- Carries the rolling die in the lever of a bar bender. It is dropped in from above, held by its weight, and pulled out by hand.
- Lever yoke: two 8 mm legs with a 56 mm gap. Holes are 14.8 mm before an 80 µm coat, with a 16 mm countersunk mouth on top.
- Die: 50 mm high, 14.5 mm bore, between the legs.
- A pull loop of 3.5 mm wire hooks into this part above the yoke.
- Load: 18 kN sideways from the die.
- A flat ring passes 0 to 2 mm beneath the lower leg at two of the hole positions. The pin may ride on it but must not catch.
- No grinding available; 2,000 a year.

Strength settles the steel. Taking 18 kN spread over the die's 50 mm, with supports 64 mm apart, the moment is 9 kN x 19.5 mm = 175 N m. A 14 mm shank has 269 mm³, so it sees about 650 MPa. That calls for 42CrMo4, hardened and tempered; at about 42 HRC it yields near 1,180 MPa. The pin is turned, cross drilled, heat treated and blackened. At least 0.5 mm of play in every hole makes grinding unnecessary.

The legs measure 72 mm overall, and the 75 mm shank goes right through both. Its 3 mm tip chamfer finds the lower hole, and lets the pin slide on the ring without catching.

A 20 mm head rests on the rim of the 16 mm mouth, which also clears the 0.8 mm radius under the head. The head is 22 mm high, to grip, with a 4 mm cross hole for the loop and a rounded top.

The part in OpenSCAD (millimetres):

```openscad
// Short hitch pin.

$fn = 96;

PIN_D = 14;
SHORT_PIN_L = 75;
PIN_ROOT_R = 0.8;
PIN_TIP = 3;  // finds the lower hole, and lifts the die pin onto the ring
HEAD_D = 20;
HEAD_H = 22;
HEAD_R = 3;
LOOP_HOLE = 4;
LOOP_Z = 10;
length = SHORT_PIN_L;

function arc(centre, r, from, to, steps = $fn / 4) = [
    for (i = [0 : steps])
        let (a = from + (to - from) * i / steps)
            centre + r * [cos(a), sin(a)]
];

module pin_profile() {
    polygon(concat(
        [
            [0, -length],
            [PIN_D / 2 - PIN_TIP, -length],
            [PIN_D / 2, -length + PIN_TIP]
        ],
        arc([PIN_D / 2 + PIN_ROOT_R, -PIN_ROOT_R], PIN_ROOT_R, 180, 90),
        [[HEAD_D / 2, 0]],
        arc([HEAD_D / 2 - HEAD_R, HEAD_H - HEAD_R], HEAD_R, 0, 90),
        [[0, HEAD_H]]
    ));
}

module loop_hole() {
    translate([0, 0, LOOP_Z])
        rotate([90, 0, 0])
            cylinder(d = LOOP_HOLE, h = 2 * HEAD_D, center = true);
}

module pin() {
    difference() {
        rotate_extrude() pin_profile();
        loop_hole();
    }
}

pin();
```
